Needed 4,000 times a year, this post holds the roof plate of a small quadcopter 20 mm above its deck. An M2 screw enters from below by 4.5 mm and another from above by 4 mm, both undone often for repairs, and a soft sleeve of a side cover, 5.8 mm across at the top, is pushed down over the post, grips it and needs at least 1 mm of wall there. The battery on the roof pulls with 6.3 N in the hardest manoeuvre, shared by six such fixings, so screw tightening loads the post more than flight does; weight matters, and the frame gets wet.

Weight and repeated screwing pull in different directions. Threads in plastic would wear out, and a steel post of this size weighs 1.1 g. In 6061-T6 it weighs 0.4 g and still gives a metal thread. It is turned from bar, tapped at both ends and anodised against wet.

The diameter is 3.5 mm. That leaves 0.75 mm of metal outside the M2 thread, and 1.15 mm for the sleeve's wall.

Each thread is 5.5 mm deep, so a 4.5 mm screw end can't bottom before it clamps. The tap drill runs on another 0.8 mm for the tap's lead. Between the two drilled holes more than 6 mm stays solid.

Both ends are alike, so the post can't be fitted the wrong way up. Their edges have 0.2 mm chamfers, which help the sleeve on.

A smooth post could turn with the roof screw and loosen the one below. So this one has a straight knurl from 1 to 6 mm from each end, for pliers and for the sleeve to hold. Its 22 grooves are 0.2 mm deep and its crests stay at 3.5 mm, which keeps 0.55 mm of metal outside the thread.

CAD program (FreeCAD, mm):

```python
"""Middle standoff."""

import FreeCAD as App
import Part
from FreeCAD import Vector

BAY_H = 20
M2 = 2
M2_PITCH = 0.4
TAP_DRILL, TAP_RUN_ON = M2 - M2_PITCH, 2 * M2_PITCH
DRILL_POINT = 0.3 * TAP_DRILL
STANDOFF_D, STANDOFF_THREAD, STANDOFF_CHAMFER = 3.5, 5.5, 0.2
STANDOFF_KNURL = (1, 6)  # from each end, for pliers and for the sleeve to hold it against turning
KNURL_DEPTH, KNURL_GROOVES = 0.2, 22  # straight, at a pitch of 0.5


def tapped_hole(depth):
    """A blind M2 hole that rises from z = 0, with the run-on of its tap drill."""
    drilled = depth + TAP_RUN_ON
    thread = Part.makeCylinder(M2 / 2, depth)
    run_on = Part.makeCylinder(TAP_DRILL / 2, TAP_RUN_ON, Vector(0, 0, depth))
    point = Part.makeCone(TAP_DRILL / 2, 0, DRILL_POINT, Vector(0, 0, drilled))
    return thread.multiFuse([run_on, point]).removeSplitter()


length = BAY_H

post = Part.makeCylinder(STANDOFF_D / 2, length)
post = post.makeChamfer(STANDOFF_CHAMFER, [e for e in post.Edges if isinstance(e.Curve, Part.Circle)])

hole = tapped_hole(STANDOFF_THREAD)
post = post.cut(hole)
post = post.cut(hole.rotated(Vector(0, 0, length / 2), Vector(1, 0, 0), 180))

grooves = []
for z in (STANDOFF_KNURL[0], length - STANDOFF_KNURL[1]):
    r = STANDOFF_D / 2
    square = Part.makePolygon([
        Vector(r + KNURL_DEPTH, 0, z),
        Vector(r, KNURL_DEPTH, z),
        Vector(r - KNURL_DEPTH, 0, z),  # its inner corner cuts a 90 degree groove
        Vector(r, -KNURL_DEPTH, z),
        Vector(r + KNURL_DEPTH, 0, z),
    ])
    groove = Part.Face(square).extrude(Vector(0, 0, STANDOFF_KNURL[1] - STANDOFF_KNURL[0]))
    for i in range(KNURL_GROOVES):
        grooves.append(groove.rotated(Vector(0, 0, 0), Vector(0, 0, 1), i * 360 / KNURL_GROOVES))
post = post.cut(grooves)

result = post
Part.show(result)
```
